We need the part that carries the slewing ring of a robot's turntable; 150 a year. Datum: the turntable's axis, at the tops of six pillars.

The pillars stand on a radius of 140, at 0, 60, 120 degrees and so on, each with an M8 thread. Each takes 3.1 kN of push or 1.4 kN of pull. The ring's fixed inner race is 260 inside and 308 outside, with twelve M8 screws from above on a 282 circle. The turning outer race has teeth out to 183, which begin 6.5 above the inner race's underside.

A gearmotor hangs at 90 degrees, exactly 210 from the axis: pilot 40, four M5 on a 52 circle. Its pinion, 66 across, turns 14 above the motor's face. An M12 switch looks up at radius 200, at 225 degrees. Screw ends at radius 120 come within 1.5 of the pillars' tops. Keep the middle open for a camera.

The race lies right above the pillars, so the load passes almost straight through and a flat plate is enough. I take 10 mm S235, laser-cut to a ring of 326 outside and 250 inside, with an ear for the gearmotor and a small one for the switch. The underside stays plain, because the screw ends leave only 1.5 mm.

A seat of 308, 1.5 deep, centres the race. It leaves 8.5 mm of thread for the M8 screws, and 5 mm of air under the turning teeth. Seat and motor bore are cut in one set-up, since their distance of 210 sets the gears' mesh.

The pillars' screws lie under the race, so they are countersunk into its seat. The race's screws are turned 15 degrees from them, which keeps the holes over 36 mm apart. The motor's screws are countersunk too, for the pinion passes 4 mm above the plate. Zinc plating keeps rust off.

CAD program (CadQuery, mm):

```python
"""Ring deck."""

import math
import cadquery as cq

PINION_TEETH = 20
PLANET_PILOT = 40
PLANET_PCD = 52
TURN_MODULE = 3
RING_TEETH = 120
TURN_MOTOR_Y = TURN_MODULE * (RING_TEETH + PINION_TEETH) / 2
DECK_PILLAR_R = 140
RING_DECK_T = 10
RING_SEAT = 1.5
RING_DECK_D = 326
RING_DECK_BORE = 250
MOTOR_EAR_R = 38
HOME_R = 200
HOME_ANGLE = 225
RING_BALL_D = 308
INNER_PCD = 282
RING_BOLTS = 12
CLEAR = {3: 3.4, 4: 4.5, 5: 5.5, 6: 6.6, 8: 9, 10: 11, 12: 12.5}
SUNK_HEAD = 2.24


def polar(radius, angle):
    return radius * math.cos(math.radians(angle)), radius * math.sin(math.radians(angle))


def circle_of(pcd, count, start=0, centre=(0, 0)):
    return [(centre[0] + x, centre[1] + y) for x, y in (polar(pcd / 2, start + 360 * k / count) for k in range(count))]


DECK_PILLARS = circle_of(2 * DECK_PILLAR_R, 6)
TURN_MOTOR_HOLES = circle_of(PLANET_PCD, 4, 45, (0, TURN_MOTOR_Y))
INNER_BOLTS = circle_of(INNER_PCD, RING_BOLTS, 15)
HOME_AT = polar(HOME_R, HOME_ANGLE)


def countersunk(body, spots, d, sunk=0):
    return (
        body.faces(">Z")
        .workplane(offset=-sunk, origin=(0, 0, 0))
        .pushPoints(spots)
        .cskHole(CLEAR[d], SUNK_HEAD * d, 90)
    )


def ring_deck_blank():
    blank = cq.Workplane("XY").circle(RING_DECK_D / 2).extrude(RING_DECK_T)
    for reach, angle, radius in ((TURN_MOTOR_Y, 90, MOTOR_EAR_R), (HOME_R, HOME_ANGLE, 16)):
        ear = (
            cq.Workplane("XY")
            .center(reach / 2, 0)
            .slot2D(reach + 2 * radius, 2 * radius)
            .extrude(RING_DECK_T)
            .rotate((0, 0, 0), (0, 0, 1), angle)
        )
        blank = blank.union(ear)
    return (
        blank.edges("|Z")
        .filter(lambda e: abs(math.hypot(e.Center().x, e.Center().y) - RING_DECK_D / 2) < 0.1 and abs(e.Center().y) > 1)
        .fillet(20)
        .faces(">Z")
        .workplane(origin=(0, 0, 0))
        .hole(RING_DECK_BORE)
    )


deck = ring_deck_blank().faces(">Z").workplane(origin=(0, 0, 0)).hole(RING_BALL_D, RING_SEAT)
for d, spots in ((8, INNER_BOLTS), (PLANET_PILOT, [(0, TURN_MOTOR_Y)]), (12, [HOME_AT])):
    deck = deck.faces(">Z").workplane(origin=(0, 0, 0)).pushPoints(spots).hole(d)
deck = countersunk(deck, TURN_MOTOR_HOLES, 5)
deck = countersunk(deck, DECK_PILLARS, 8, RING_SEAT)

result = deck
```
